This is the last electrode in a stack of ion lenses, held at up to 200 V in a vacuum. It carries a small metal tube through which the beam leaves, 4 mm above the stack's axis.

All positions are from the stack's axis, with angles from horizontal. The tube's spigot is 8 mm across and 1.5 mm long, its shoulder is 14 mm across, and it is welded in at (0, 4). Two insulating posts with 4 mm spigots, 1.4 mm long, stand at radius 14.25 mm, at 35° and 145°. A sprung pin presses on the electrode at radius 16.5 mm, −105°. Three other live pins, 1.5 mm thick, pass at the same radius at −45°, −75° and −135°; stay 4 mm clear of them. The electrode goes in through a 39 mm bore, and gas must flow past it. 400 a year.

Everything here lies in one plane, so the lens is a flat laser-cut plate of stainless steel 304, tumbled to take off burrs. At 1.5 mm it matches the tube's spigot and is just thicker than the posts' spigots are long.

A 22 mm disc carries the tube. Its 8.1 mm hole sits 4 mm off centre and leaves 2.95 mm of metal at the rim, and the tube's shoulder just reaches the disc's edge.

A full disc out to the posts would block the gas and touch the other pins. Only two ears, 7.6 mm wide, reach the posts, with 4.2 mm holes. One tab 4.5 mm wide reaches the contact. The nearest live pins pass about 5.2 mm from the tab and 4.7 mm from the disc. The tab's tip, at radius 18.75 mm, is the farthest point and still passes the 39 mm bore.

CAD program (CadQuery, mm):

```python
"""Omega lens."""

import math
import cadquery as cq

OMEGA_SHIFT = 4  # the tube lies this much above the stack's axis
LENS_D = 22
LENS_T = 1.5
LENS_POST_R, LENS_POSTS, LENS_SPIGOT = 14.25, (35, 145), (4, 1.4)  # two posts carry and clock the open stack
LENS_TAB_R = 16.5
LENS_TABS = (-45, -135, -75, -105)
OMEGA_SPIGOT = 8


def polar(r, degrees):
    return r * math.cos(math.radians(degrees)), r * math.sin(math.radians(degrees))


POST_POINTS = [polar(LENS_POST_R, a) for a in LENS_POSTS]
centre = (0, OMEGA_SHIFT)
bore = OMEGA_SPIGOT + 0.1
tab = LENS_TABS[3]

lens = cq.Workplane("XY").circle(LENS_D / 2).extrude(LENS_T)
for r, angle, width in [*((LENS_POST_R, a, 7.6) for a in LENS_POSTS), (LENS_TAB_R, tab, 4.5)]:
    arm = cq.Workplane("XY").pushPoints([polar(r / 2, angle)]).slot2D(r + width, width, angle).extrude(LENS_T)
    lens = lens.union(arm)

lens = (
    lens.faces(">Z")
    .workplane(origin=(0, 0, LENS_T))
    .pushPoints([centre])
    .hole(bore)
    .faces(">Z")
    .workplane(origin=(0, 0, LENS_T))
    .pushPoints(POST_POINTS)
    .hole(LENS_SPIGOT[0] + 0.2)
)

result = lens
```
